Gas enters each digit's muscle in a prosthetic hand through a small fitting at its root, which also anchors the muscle.

Datum: the end face of the muscle's tube, on its axis.

- Tube: latex, 8 mm outside, 6 mm inside. A crimped ring 5 mm long holds it, starting at the datum; its first 1 mm closes to 8 mm, the rest to 9 mm over the cloth sleeve, which is 0.5 mm thick.
- Supply: soft tube, 2.5 x 1.6 mm.
- Seat: 8.1 mm wide, 6.6 mm long behind the datum. Four fittings per hand are held by a rib 1.5 mm wide, whose edge lies 2.55 mm from the axis. The fifth lies in a 9.8 mm bore and is held by a 1.5 mm cross pin, 3.25 mm from the axis. Rib and pin are centred 2.5 mm behind the datum.
- CO2 at 3.5 bar; 17.6 N along the axis.
- 100 a year.

Everything that meets this fitting is round or can bear on a groove, so it is a turned part. Acetal cuts cleanly at these sizes.

The collar is 8 mm in diameter and 5 mm long. A groove 2 mm wide runs all round it, down to 5 mm, so rib and cross pin both fit at any angle. The 17.6 N bears on a rim 1.5 mm thick.

Into the tube goes a 7 mm spigot: a neck of 6.2 mm, then a tooth of 6.9 mm that stands 3 mm in, under the ring. Where the ring holds the latex to 8 mm, the tooth leaves 0.55 mm for a 1 mm wall, so the tube can't draw out. The spigot then tapers to 5.4 mm for pushing on.

The tail is 4.5 mm long, with a 2.4 mm barb for the 1.6 mm supply tube. A 1 mm bore leaves it 0.5 mm of wall at its end.

CAD program (build123d, mm):

```python
"""Barb. The muscle's inlet: hose tail, grooved collar and the spigot for the latex tube."""

from build123d import *

TUBE_D = 8
BARB_SPIGOT = 7
BARB_BORE = 1
SEAL_NECK, SEAL_D, TOOTH_D, TOOTH_LAND, SEAL_LEAD = 3, 6.2, 6.9, 0.5, 5.4  # the neck's length and diameter, the tooth, the end's diameter
FLANGE, GROOVE, GROOVE_D = 1.5, 2, 5  # the barb's collar
TAIL, TAIL_D, TAIL_BARB = 4.5, 2.1, 2.4  # for soft polyurethane tube 2.5 x 1.6
GROOVE_X = -FLANGE - GROOVE / 2  # in a barb's frame
COLLAR = 2 * FLANGE + GROOVE


def spigot(length):
    """Corners (x, radius) of a spigot for the latex tube, from its flange on."""
    return (0, SEAL_D / 2), (SEAL_NECK, SEAL_D / 2), (SEAL_NECK, TOOTH_D / 2), (SEAL_NECK + TOOTH_LAND, TOOTH_D / 2), (length, SEAL_LEAD / 2)


def groove(middle, width, outer, floor):
    return (middle - width / 2, outer / 2), (middle - width / 2, floor / 2), (middle + width / 2, floor / 2), (middle + width / 2, outer / 2)


BARB_PROFILE = ((-COLLAR - TAIL, TAIL_D / 2 - 0.05), (-COLLAR - GROOVE, TAIL_BARB / 2), (-COLLAR - GROOVE, TAIL_D / 2), (-COLLAR, TAIL_D / 2),
                (-COLLAR, TUBE_D / 2), *groove(GROOVE_X, GROOVE, TUBE_D, GROOVE_D), (0, TUBE_D / 2), *spigot(BARB_SPIGOT))

with BuildPart() as barb:
    with BuildSketch():
        Polygon((BARB_PROFILE[0][0], BARB_BORE / 2), *BARB_PROFILE, (BARB_SPIGOT, BARB_BORE / 2), align=None)
    revolve(axis=Axis.X)

result = barb.part
```
